This top housing closes a hobby servo's gear room, carries its output bearing and hangs the servo in its tray. Datum: x from mid-length toward the motor end, z from the servo's bottom.
- Seam z 23.8: lower housing 40.2 x 19.6, lips 38.15 x 17.55, 0.7 high.
- Four 2 mm thread-forming screws, 35.2 x 14.6, ending at z 29.5.
- Output gear, x -10: wheel 17.1 across, z 26.3 to 30.65; shoulder z 33.9, then a bush 6 x 9 x 2.5 loaded by 60 N.
- Its lug (reach 6.6, width 3, z 30.65 to 33.15) points to -x at neutral; stop it at ±100 degrees against 0.29 N m.
- Gear pins, 1.5: x 1.4, top z 33.6; x 10.4, top z 35. Gears reach z 33.55; the first pin's gear has a wheel 14.7 across from z 31.05 up, with a dish 3.8 x 1.8 in its top.
- Arm turns above z 37.9.
- Tray: face z 26.6, opening 41 x 20.5, rubber mounts with 4.5 necks on 50 x 9.8.
- Label 10.6 x 16 x 0.2.
- 300,000 yearly.

Bearing, pin seats, stops and ears must keep their places to one another, so they are one injection moulding in PBT-GF30, with walls near 1 mm. Beside the output wheel the room is eased to 17.9 mm, which leaves 0.85 mm of wall at the seam.

The bush seat is 8.96 mm wide with nine ribs, 0.07 mm high. They crush as the bush goes in, so it grips despite the mould's scatter. The cone outside leaves about 1.5 mm of wall round the seat's top.

At the stops, 0.29 N m acts at about 5.65 mm: 51 N. Each stop is 1.2 mm thick, with a buttress behind it.

The ears are 2.4 mm thick. Slots 2.7 mm wide open their holes to the ends, so that the rubber mounts push in. The screws reach 5.7 mm into drafted 1.7 mm holes. Eleven small ticks round the cone, 30 degrees apart, show the arm's angle. The mould parts along the seam and steps up under the ears. There the end walls are 2.8 mm high. Narrowing upward by 0.5 degrees like the walls above, they would trap the lower mould half by 0.02 mm at each end. So over the ears' width they lean the other way: the housing is 40.2 mm long at the seam and 40.25 mm under the ears, still clear of the tray's 41 mm opening.

CAD program (CadQuery, mm):

```python
"""Upper case."""

from math import atan2, cos, radians, tan
import cadquery as cq

CASE_L, CASE_W, CASE_R = 40.2, 19.6, 0.8  # at the upper seam; draft widens it toward the bottom
DRAFT = 0.5
UPPER_SEAM = 23.8
END_Z, SHOULDER_Z, STEP_Z, PLATEAU_Z = 32.8, 35.1, 35.5, 36
EDGE_R = 0.5
BLEND_R = 0.2
SHOULDER_X = (-17.8, 1.9)  # level between these, falling to both ends
STEP_X = (-18.8, 0.7)
PLATEAU_X = (1.9, 14.3, 17.4)  # front, back, foot of the back slope
STEP_FOOT = (-19.95, 32.3)  # where the step's front slope starts, inside the chamfer
TOP_W, NOSE_D = 17.6, 4.8
CONE_D, CONE_Z = (14.4, 10.6), 37.2
TICK_PITCH, TICK_R, TICK = 30, 7.4, (1.4, 0.5, 0.2)  # raised marks round the cone, by which the horn's angle is read
COLLAR_D, COLLAR_Z, SHAFT_HOLE = 9.8, 37.5, 6.3
PLATE_X, PLATE_L, PLATE_W, PLATE_R, PLATE_T = 8.2, 10.6, 16, 0.4, 0.2
EAR_SPAN, EAR_W, EAR_Z, EAR_T, EAR_CHAMFER = 55.4, 18.2, 26.6, 2.4, 0.7
EAR_HOLES, EAR_HOLE_D, EAR_SLOT = (50, 9.8), 4.5, 2.7
RIB_SPAN, RIB_W, RIB_H = 48.4, 1.2, 1
WALL = 1
SNUG = 0.05
ROOM_L, ROOM_W = CASE_L - 2 * WALL, CASE_W - 2 * WALL
CEILING_Z = SHOULDER_Z - WALL
WHEEL_ROOM_D = 17.9  # the side walls are eased for the output wheel
VAULT_X, VAULT_Z = (2.9, 13.8, 15.8), (PLATEAU_Z - PLATE_T - WALL, 32.3)  # room under the plateau: top and foot
LEAD_IN = 0.3
SMALL_LEAD_IN = 0.2
INSIDE_R = 0.3
SCREW_GRID = (35.2, 14.6)
SCREW_D = 2
SCREW_PITCH = 0.6
SCREW_PILOT = 1.7
PILOT_L = (9.8, 8)  # cored to the wall, at the output end and the motor end
POST_R = (1.45, 1.95, 1.75)  # round the screws in bay, gear floor and upper case
STAGES = [(0.3, 9, 51, 0.4), (0.3, 10, 50, 0.4), (0.5, 8, 28, 0.3), (0.6, 11, 27, 0.25)]  # 243 to 1 in all
CENTRES = [module * (pinion + wheel) / 2 for module, pinion, wheel, _ in STAGES]
OUTPUT_X = -10
CENTRE_X = OUTPUT_X + CENTRES[3]
MOTOR_X = CENTRE_X + CENTRES[0]  # the second shaft stands above the motor
END_PLAY, GEAR_GAP = 0.2, 0.4  # each gear's float, and the room between faces that pass one another
SECOND_Z, SECOND_WHEEL_H = 24.8, 1.3
THIRD_Z, THIRD_WHEEL_H, THIRD_H = SECOND_Z + SECOND_WHEEL_H + GEAR_GAP, 2.5, 7.05
THIRD_DISH = (3.8, 1.8)
THIRD_WHEEL_Z = THIRD_Z + THIRD_H - THIRD_WHEEL_H
SECOND_H = THIRD_Z + THIRD_H - SECOND_Z
PIN_SEAT = 1.52
PIN_BOSS = 3.2
PIN_LEAD_IN = 0.1
CENTRE_PIN_Z, CENTRE_PIN_L = 21.8, 11.8
SECOND_PIN_Z, SECOND_PIN_L = 25.2, 9.8
UPPER_BUSH, UPPER_BUSH_Z = (6, 9, 2.5), CEILING_Z
BUSH_PRESS = 0.04
SEAT_RIBS, SEAT_RIB_H, SEAT_RIB_R = 9, 0.07, 0.3  # crush ribs in the bush's seat, which hold whatever the moulding's scatter
LUG_W = 3
STOP_Y, STOP_T, STOP_Z, STOP_BUTTRESS = 4.7, 1.2, THIRD_WHEEL_Z, (2.6, 5.7)  # the buttress's length and place
TRAVEL, OVERTRAVEL = 90, 10  # each way by the signal, and on from there to the stops; the potentiometer ends at 110
ON_BASE = (True, True, False)
CORNERS = [(sx, sy) for sx in (-1, 1) for sy in (-1, 1)]
SCREWS = [(sx * SCREW_GRID[0] / 2, sy * SCREW_GRID[1] / 2) for sx, sy in CORNERS]


def level(z, x=0, y=0):
    return cq.Workplane("XY", origin=(x, y, z))


def rounded(length, width, radius):
    """A rectangle with rounded corners."""
    return cq.Sketch().rect(length, width).vertices().fillet(radius)


def cone(bottom, top, height, z, x=0, y=0):
    """An upright cone on its base, by its two radii."""
    return cq.Workplane(obj=cq.Solid.makeCone(bottom, top, height, cq.Vector(x, y, z)))


def corner_blocks(radius, z, height):
    """Four blocks that reach from a radius inside each case screw out past the corner, widening upward by the draft."""
    size = 8
    return (
        level(z)
        .rarray(SCREW_GRID[0] + size - 2 * radius, SCREW_GRID[1] + size - 2 * radius, 2, 2)
        .placeSketch(rounded(size, size, radius))
        .extrude(height, taper=-DRAFT)
    )


def side_slab(points, width):
    """A closed outline in (x, z), extruded to a width across the case's middle plane."""
    return cq.Workplane("XZ", origin=(0, width / 2, 0)).polyline(points).close().extrude(width)


def pilot_hole(depth, x, y):
    """The drafted core hole for a thread-forming screw, up from the seam, with a lead-in one pitch deep."""
    hole = cone(SCREW_PILOT / 2, SCREW_PILOT / 2 - depth * tan(radians(DRAFT)), depth, UPPER_SEAM, x, y)
    return hole.union(cone(SCREW_D / 2 + SNUG, SCREW_PILOT / 2 - SNUG, SCREW_PITCH, UPPER_SEAM, x, y))


def bush_seat(outside, depth, z, x):
    """The room for a pressed bush, up from z, with crush ribs and a lead-in."""
    radius = (outside - BUSH_PRESS) / 2
    ribs = (
        level(z, x)
        .polarArray(radius - SEAT_RIB_H + SEAT_RIB_R, 0, 360, SEAT_RIBS)
        .circle(SEAT_RIB_R)
        .extrude(depth)
    )
    seat = level(z, x).circle(radius).extrude(depth).cut(ribs)
    return seat.union(cone(radius + SMALL_LEAD_IN, radius - SMALL_LEAD_IN, 2 * SMALL_LEAD_IN, z, x))


def shoulder_line(inset):
    """The case's top in side view, or the ceiling a wall of `inset` under it."""
    end, rise = CASE_L / 2 + WALL, SHOULDER_Z - END_Z
    front, back = (atan2(rise, run) for run in (CASE_L / 2 + SHOULDER_X[0], CASE_L / 2 - SHOULDER_X[1]))
    return [
        (-end, UPPER_SEAM),
        (-end, END_Z - WALL * tan(front) - inset / cos(front)),
        (SHOULDER_X[0] + inset * tan(front / 2), SHOULDER_Z - inset),
        (SHOULDER_X[1] - inset * tan(back / 2), SHOULDER_Z - inset),
        (end, END_Z - WALL * tan(back) - inset / cos(back)),
        (end, UPPER_SEAM),
    ]


def on_top_rim(edge):
    """Whether an edge runs round the shell's top, not across it."""
    c = edge.Center()
    return c.z > END_Z - EDGE_R and (abs(c.y) > WALL or abs(c.x) > ROOM_L / 2)


# Shell with falling shoulders
case = (
    level(UPPER_SEAM)
    .placeSketch(rounded(CASE_L, CASE_W, CASE_R))
    .extrude(PLATEAU_Z - UPPER_SEAM, taper=DRAFT)
    .intersect(side_slab(shoulder_line(0), 2 * CASE_W))
)
case = case.edges().filter(on_top_rim).fillet(EDGE_R)

# Step round the output, bearing cone, name-plate plateau and its nose over the centre shaft
sunk = STEP_FOOT[1]
step = [STEP_FOOT, (STEP_X[0], STEP_Z), (STEP_X[1], STEP_Z), (STEP_X[1], sunk)]
plateau = [(PLATEAU_X[0], sunk), (PLATEAU_X[0], PLATEAU_Z), (PLATEAU_X[1], PLATEAU_Z), (PLATEAU_X[2], END_Z), (PLATEAU_X[2], sunk)]
for outline in (step, plateau):
    pad = side_slab(outline, TOP_W)
    pad = pad.edges().filter(lambda e: e.Center().z > END_Z + BLEND_R).fillet(BLEND_R)
    case = case.union(pad)
case = case.union(level(sunk, CENTRE_X).circle(NOSE_D / 2).extrude(PLATEAU_Z - sunk))
case = case.union(cone(CONE_D[0] / 2, CONE_D[1] / 2, CONE_Z - STEP_Z, STEP_Z, OUTPUT_X))
case = case.union(level(STEP_Z, OUTPUT_X).circle(COLLAR_D / 2).extrude(COLLAR_Z - STEP_Z))
ticks = (
    level(STEP_Z, OUTPUT_X)
    .polarArray(TICK_R, TICK_PITCH, TICK_PITCH, 360 // TICK_PITCH - 1, fill=False)
    .rect(TICK[0], TICK[1])
    .extrude(TICK[2])
)
case = case.union(ticks)
plate = (
    level(PLATEAU_Z - PLATE_T, PLATE_X)
    .placeSketch(rounded(PLATE_L + 4 * SNUG, PLATE_W + 4 * SNUG, PLATE_R + 2 * SNUG))
    .extrude(PLATE_T)
)
case = case.cut(plate)

# Ears and their ribs
ears = level(EAR_Z).rect(EAR_SPAN, EAR_W).extrude(EAR_T).edges("|Z").chamfer(EAR_CHAMFER)
ears = ears.cut(level(EAR_Z).rarray(*EAR_HOLES, 2, 2).circle(EAR_HOLE_D / 2).extrude(EAR_T))
ears = ears.cut(level(EAR_Z).rarray(EAR_SPAN, EAR_HOLES[1], 2, 2).rect(EAR_HOLE_D, EAR_SLOT).extrude(EAR_T))
case = case.union(ears)
case = case.union(level(EAR_Z + EAR_T).box(RIB_SPAN, RIB_W, RIB_H, centered=ON_BASE))

# End walls under the ears: the lower mould half shapes them, so they widen upward
flare = (EAR_Z - UPPER_SEAM) * tan(radians(DRAFT))
ends = [(-CASE_L / 2, UPPER_SEAM), (CASE_L / 2, UPPER_SEAM), (CASE_L / 2 + flare, EAR_Z), (-CASE_L / 2 - flare, EAR_Z)]
case = case.union(side_slab(ends, EAR_W))

# Gear room, higher under the plateau
room = (
    level(UPPER_SEAM)
    .rect(ROOM_L, ROOM_W)
    .extrude(PLATEAU_Z - UPPER_SEAM, taper=DRAFT)
    .cut(corner_blocks(POST_R[2], UPPER_SEAM, PLATEAU_Z - UPPER_SEAM))
)
wheel_room = (
    level(UPPER_SEAM, OUTPUT_X)
    .circle(WHEEL_ROOM_D / 2)
    .extrude(STOP_Z - UPPER_SEAM, taper=DRAFT)
    .intersect(level(UPPER_SEAM, OUTPUT_X).box(WHEEL_ROOM_D / 2, CASE_W, STOP_Z - UPPER_SEAM, centered=ON_BASE))
)
room = room.union(wheel_room).intersect(side_slab(shoulder_line(WALL), 2 * CASE_W))
case = case.cut(room)
outline = [(VAULT_X[0], VAULT_Z[1]), (VAULT_X[0], VAULT_Z[0]), (VAULT_X[1], VAULT_Z[0]), (VAULT_X[2], VAULT_Z[1])]
vault = side_slab(outline, TOP_W - 2 * WALL)
vault = vault.edges().filter(lambda e: e.Center().z > END_Z).fillet(INSIDE_R)
case = case.cut(vault)
case = case.cut(level(CEILING_Z - WALL, VAULT_X[0]).box(3 * WALL, TOP_W - 2 * WALL, WALL, centered=ON_BASE))

# Stops for the output gear's lug, each with a buttress behind it
stop_h, stop_end = CEILING_Z - STOP_Z, (CASE_W - WALL / 2) / 2
for side in (-1, 1):
    stop = level(STOP_Z, (LUG_W + STOP_T) / 2, side * (STOP_Y + stop_end) / 2).box(
        STOP_T, stop_end - STOP_Y, stop_h, centered=ON_BASE
    )
    buttress = level(STOP_Z, (LUG_W + STOP_BUTTRESS[0]) / 2, side * STOP_BUTTRESS[1]).box(
        STOP_BUTTRESS[0], WALL, stop_h, centered=ON_BASE
    )
    stop = stop.union(buttress).rotate((0, 0, 0), (0, 0, 1), side * (90 - TRAVEL - OVERTRAVEL))
    case = case.union(stop.translate((OUTPUT_X, 0, 0)))

# Seats for the upper bush and the two shafts
case = case.cut(bush_seat(*UPPER_BUSH[1:], UPPER_BUSH_Z, OUTPUT_X))
case = case.cut(level(UPPER_BUSH_Z, OUTPUT_X).circle(SHAFT_HOLE / 2).extrude(COLLAR_Z - UPPER_BUSH_Z))
for x, mouth, end in (
    (CENTRE_X, THIRD_Z + THIRD_H - THIRD_DISH[1], CENTRE_PIN_Z + CENTRE_PIN_L),
    (MOTOR_X, SECOND_Z + SECOND_H, SECOND_PIN_Z + SECOND_PIN_L),
):
    foot = mouth + END_PLAY
    boss = level(foot, x).circle(PIN_BOSS / 2).extrude(VAULT_Z[0] - foot).faces("<Z").edges().chamfer(LEAD_IN)
    pin = level(foot, x).circle(PIN_SEAT / 2).extrude(end - mouth)
    pin = pin.union(cone(PIN_SEAT / 2 + PIN_LEAD_IN, PIN_SEAT / 2, PIN_LEAD_IN, foot, x))
    case = case.union(boss).cut(pin)

# Pilot holes for the case screws
for pair, depth in zip((SCREWS[:2], SCREWS[2:]), PILOT_L):
    for x, y in pair:
        case = case.cut(pilot_hole(depth, x, y))

result = case
```
